One of a felling head's holding arms swings 80° or so on a fixed 60 mm pin, and this part is the arm's bearing housing. The pin stands between two decks 200 mm apart, each with a machined seat 1 mm proud and a 3 mm thrust washer on it; two bronze bushes, 70 mm outside and 70 mm long, run on the pin, and the arm's two plates, 160 mm over their outer faces, fit round the housing. It takes about 150 kN across the pin in sawdust and wet, must be greased with an ordinary gun, and is needed 150 times a year.

Seats and washers leave 200 − 2 − 6 = 192 mm, so the hub is 191.5 mm long and floats 0.5 mm.

It is bored from thick-walled S355 tube, a steel that welds readily to the arm plates. The outside is 90 mm, which leaves a 10 mm wall round each bush. The two bushes share the load over 2 × 60 × 70 mm²: 150,000 / 8,400 = 18 MPa, light for slow-moving bronze.

Each end is bored to 70 mm for exactly one bush length. Between them the bore drops to 65 mm, and the two shoulders stop the bushes when they are pressed in. The same middle length leaves 2.5 mm round the pin as a grease chamber. One M8 nipple hole, 95 mm from the end, opens into it and feeds both bushes. The ends are chamfered, so the bushes start straight.

The part in FreeCAD (millimetres):

```python
"""Short hub."""

import FreeCAD as App
import Part
from FreeCAD import Vector

deck_t = 15
bay = 380
deck_1_z = 1230
short_deck_z = 1410
deck_2_z = deck_1_z + deck_t + bay
short_bay = deck_2_z - short_deck_z - deck_t
deck_boss_proud = 1
hub_d = 90
hub_bore = 65
root_bush_d, root_bush_length, thrust_t, end_play = 70, 70, 3, 0.5
nipple_d = 8
hub_nipple_z = 95


def half_section(corners):
    """The (radius, z) profile of a turned piece."""
    points = [Vector(r, 0, z) for r, z in corners]
    return Part.Face(Part.makePolygon(points + points[:1]))


length = short_bay - 2 * (deck_boss_proud + thrust_t) - end_play

a, b, c = root_bush_d / 2, hub_d / 2, hub_bore / 2
profile = half_section([(a + 1, 0), (b - 1, 0), (b, 1), (b, length - 1), (b - 1, length), (a + 1, length), (a, length - 1), (a, length - root_bush_length), (c, length - root_bush_length),
                        (c, root_bush_length), (a, root_bush_length), (a, 1)])
piece = profile.revolve(Vector(0, 0, 0), Vector(0, 0, 1), 360)
nipple_hole = Part.makeCylinder(nipple_d / 2, b + 1, Vector(0, 0, hub_nipple_z), Vector(0, 1, 0))

result = piece.cut(nipple_hole)
Part.show(result)
```
